A motor's terminal box gets a plug connection on its lid. This housing holds the pin insert and turns the wires from the box to a plug that enters horizontally. Datum: the middle of the housing's base.

- Lid: 3 mm plate with a 50 x 54 mm window, and four M4 screws from below at ±13 along the motor and ±36.5 across. The gasket between is 2 mm and should be squeezed to 1.5.
- Plug, size 10B: mouth rim 73 x 43 mm, 34 mm behind the datum and 28 mm up.
- Insert: four M3 screws on 57 x 27 mm; its body is 50 x 34 mm and 18 mm deep, with an earth terminal at one end.
- Latch lever: turns on two 5 mm pins, 24 mm behind the datum and 28 mm up. Its arms run 38.1 mm either side of the middle.

The housing must be earthed through the lid, and IP54 with a plug latched. 20,000 a year.

Metal gives earthing for nothing and carries the latch's pull, and 20,000 a year suits pressure die casting. A380 it is, with one slide for the mouth and the room inside open to the base.

The body is 60 x 76 x 52 mm, with 3.5 mm walls at front, back and top. The sides are 5.5 mm at the base, because the pivot pins sit in them; their holes are 5.03 mm, for retaining compound that also seals them.

Round each M4 hole a 7 mm pad stands 1.5 mm below the base. The pads meet the lid metal to metal. That stops the gasket at 1.5 mm however hard the screws are turned, and makes the earth path. They are left bare when the rest is painted. The lid is painted too, so it must be masked under each pad, or the earth path is not sure.

The mouth is thickened by a rim for the M3 threads. The room cuts into the rim's back and leaves the threads about 8 mm of metal, so their holes run through. The mouth's window is 1.7 mm higher than the insert's body at the face, 1.0 mm at the back because of the draft, and is notched at the ends for the earth terminal.

The rim's outside lies along the slide's pull, and without draft it would drag there. So it has 1°: from 73 x 43 mm at the face it widens by about 0.1 mm a side to where it meets the body.

The part in FreeCAD (millimetres):

```python
"""Connector housing."""

import math

import FreeCAD as App
import Part
from FreeCAD import Vector

GASKET_GAP = 1.5
HOOD_PAD = 7
HOOD_SIZE = (60, 76, 52)
HOOD_HOLES = [(u, v) for u in (-13, 13) for v in (-36.5, 36.5)]
MOUTH_X, MOUTH_Z, MOUTH, PIVOT_X = -34, 28, (73, 43), -24  # from the middle of the connector housing's base; the rim of a size 10B hood
INSERT_HOLES = [(u, v) for u in (-28.5, 28.5) for v in (-13.5, 13.5)]  # heavy-duty connector, size 10B


def outline(corners):
    """A closed wire around square corners, each a (point, radius)."""
    arcs = []
    for i, (point, r) in enumerate(corners):
        before = corners[i - 1][0]
        after = corners[(i + 1) % len(corners)][0]
        start = point + (before - point).normalize() * r
        end = point + (after - point).normalize() * r
        centre = start + end - point
        arcs.append((start, centre + (point - centre).normalize() * r, end))
    edges = []
    for i, (start, middle, end) in enumerate(arcs):
        edges.append(Part.Arc(start, middle, end).toShape())
        edges.append(Part.LineSegment(end, arcs[(i + 1) % len(arcs)][0]).toShape())
    return Part.Wire(edges)


def drafted(length, width, r, height, draft):
    """A rounded block on the XY plane that narrows toward its top."""
    wires = []
    for z in (0, height):
        inset = z * math.tan(math.radians(draft))
        x, y = length / 2 - inset, width / 2 - inset
        wires.append(outline([(Vector(u, v, z), r - inset) for u, v in ((x, y), (-x, y), (-x, -y), (x, -y))]))
    return Part.makeLoft(wires, True, True)


def drilled(place, direction, d, depth, core):
    """A tapped hole; the drill runs 3 further."""
    r, floor = core / 2, depth + 3
    hole = Part.makeCylinder(d / 2, depth, place, direction)
    drill = Part.makeCylinder(r, floor, place, direction)
    tip = Part.makeCone(r, 0, 0.6 * r, place + direction * floor, direction)
    return hole.multiFuse([drill, tip]).removeSplitter()


def window_outline(depth):
    """The window's section at a depth behind the mouth."""
    inset = depth * math.tan(math.radians(2.5))
    a, b = 62 / 2 - inset, 51.8 / 2 - inset
    c, d = 18 / 2 - inset, 35.7 / 2 - inset
    outer, notch = 0.8 - inset, 1.5 - inset
    inner = max(inset, 0.001)  # the inner corners start sharp and grow round with the draft
    corners = [
        (a, c, notch), (b, c, inner), (b, d, outer),
        (-b, d, outer), (-b, c, inner), (-a, c, notch),
        (-a, -c, notch), (-b, -c, inner), (-b, -d, outer),
        (b, -d, outer), (b, -c, inner), (a, -c, notch),
    ]
    return outline([(Vector(MOUTH_X + depth, u, MOUTH_Z + v), r) for u, v, r in corners])


PIVOT_HOLE = 5.03  # retaining compound holds the pins and seals their holes


def hood_room():
    height = HOOD_SIZE[2] - 3.5
    room = drafted(53, 65, 4, height, 1.3)
    return room.makeFillet(1.5, [e for e in room.Edges if e.CenterOfMass.z > height - 0.1])


def cast_connector_housing():
    length, width, height = HOOD_SIZE
    hood = drafted(length, width, 5, height, 1)
    hood = hood.makeFillet(3.5, [e for e in hood.Edges if e.CenterOfMass.z > height - 0.1])

    boss = Part.makeCone(5.5, 5, 19)
    boss = boss.makeFillet(3.5, [e for e in boss.Edges if e.CenterOfMass.z > 18.9])
    pad_end = HOOD_PAD / 2 - GASKET_GAP * math.tan(math.radians(3))
    pad = Part.makeCone(HOOD_PAD / 2, pad_end, GASKET_GAP, Vector(0, 0, 0), Vector(0, 0, -1))
    for u, v in HOOD_HOLES:
        hood = hood.fuse(boss.translated(Vector(u, v, 0)))
        hood = hood.fuse(pad.translated(Vector(u, v, 0)))
    hood = hood.removeSplitter()

    rim = []
    for depth in (0, 10):  # widens by 1 degree from the face, to leave the slide
        grow = depth * math.tan(math.radians(1))
        y, z = MOUTH[0] / 2 + grow, MOUTH[1] / 2 + grow
        rim.append(outline([(Vector(MOUTH_X + depth, u, MOUTH_Z + v), 4 + grow) for u, v in ((y, z), (-y, z), (-y, -z), (y, -z))]))
    hood = hood.fuse(Part.makeLoft(rim, True, True)).removeSplitter()

    # 35 clear for a size 10B insert, notched for its earth terminal
    window = Part.makeLoft([window_outline(0), window_outline(10.5)], True, True)
    return hood.cut(window).cut(hood_room())


hood = cast_connector_housing()
for u, v in HOOD_HOLES:
    hood = hood.cut(drilled(Vector(u, v, -GASKET_GAP), Vector(0, 0, 1), 4, 10, 3.3))
for u, v in INSERT_HOLES:
    place = Vector(MOUTH_X, u, MOUTH_Z + v)
    hole = drilled(place, Vector(1, 0, 0), 3, 10, 2.5)
    hood = hood.cut(hole.rotated(place, Vector(1, 0, 0), 90))
for side in (-1, 1):
    hood = hood.cut(Part.makeCylinder(PIVOT_HOLE / 2, 16, Vector(PIVOT_X, side * 24, MOUTH_Z), Vector(0, side, 0)))

result = hood.removeSplitter()
Part.show(result)
```
